- Two of these fix the position and the rotation between the halves of a robot tool changer, 1,200 a year in all.
- Each is held in a hardened steel flange 5 mm thick, in a 4.5 mm through hole on radius 31. z = 0 is the flange's coupling face; its back is at z = 5 and lies against another part.
- On the other half it enters a ground seat: 4.5 mm at z = 0, tapering 1:6 to 4.2 mm, then a straight 4.2 mm hole. A 45° chamfer, 4.9 mm wide at z = 0, takes off the first 0.2 mm of the taper. The free depth ends at z = −11.
- Permitted play in the taper: 0.01 mm.
- Sideways load: 3,700 N, taken in the tapered seat.
- On approach the pin may be up to 1.3 mm off the seat's centre.
- Greased, 200 couplings a day. A fitter must be able to replace it once the flange's back is free.

Small play under a high side load asks for a hard, ground pin. It is turned from 420 rod and hardened to 55 HRC; taper, press seat and foot are then ground in one holding, so they share an axis.

The pin has no head. It goes in from the face, sits flush with the flange's back, and can be driven out from there. The seat is 4.52 mm, a 0.02 mm press over almost the whole 5 mm.

From the seat the 1:6 taper runs on without a step and measures 4.49 mm at the face, which gives the 0.01 mm of play. Below the seat's chamfer, contact is 1.6 mm long, so the mean pressure is 3,700 / (4.3 × 1.6) = 540 MPa, acceptable between hardened parts.

The pin stands out 10 mm and ends 2.8 mm across. A 0.7 mm rounding leaves a flat of 1.5 mm there, which still finds the 4.9 mm mouth when it is 1.3 mm off centre.

The model, in FreeCAD:

```python
"""Alignment pin."""

import math
import FreeCAD as App
import Part
from FreeCAD import Vector

EDGE = 0.2
LEAD_IN = 0.3
FLANGE_T = 5
PIN_D, PIN_L, PIN_TAPER, PIN_NOSE = 4.5, 10, 6, 0.7  # the taper is 1:6
PIN_PRESS, PIN_PLAY = 0.02, 0.01


def section(points):
    """Half a section through Z, from (radius, z) corners."""
    corners = [Vector(radius, 0, z) for radius, z in points]
    return Part.Face(Part.makePolygon(corners + corners[:1]))


def circle_at(part, radius, z):
    return [edge for edge in part.Edges if isinstance(edge.Curve, Part.Circle)
            and math.dist((edge.Curve.Radius, edge.Curve.Center.z), (radius, z)) < 0.01]


def pin_flank():
    """An alignment pin's taper and press seat, from its nose to its foot; the taper runs into the seat without a step."""
    seat = (PIN_D + PIN_PRESS) / 2
    return [((PIN_D - PIN_PLAY - PIN_L / PIN_TAPER) / 2, -PIN_L), (seat, (PIN_PRESS + PIN_PLAY) * PIN_TAPER),
            (seat, FLANGE_T - LEAD_IN), (seat - EDGE / 2, FLANGE_T)]


pin = section([(0, -PIN_L), *pin_flank(), (0, FLANGE_T)]).revolve(Vector(0, 0, 0), Vector(0, 0, 1), 360)
pin = pin.makeFillet(PIN_NOSE, circle_at(pin, *pin_flank()[0]))

result = pin
Part.show(result)
```
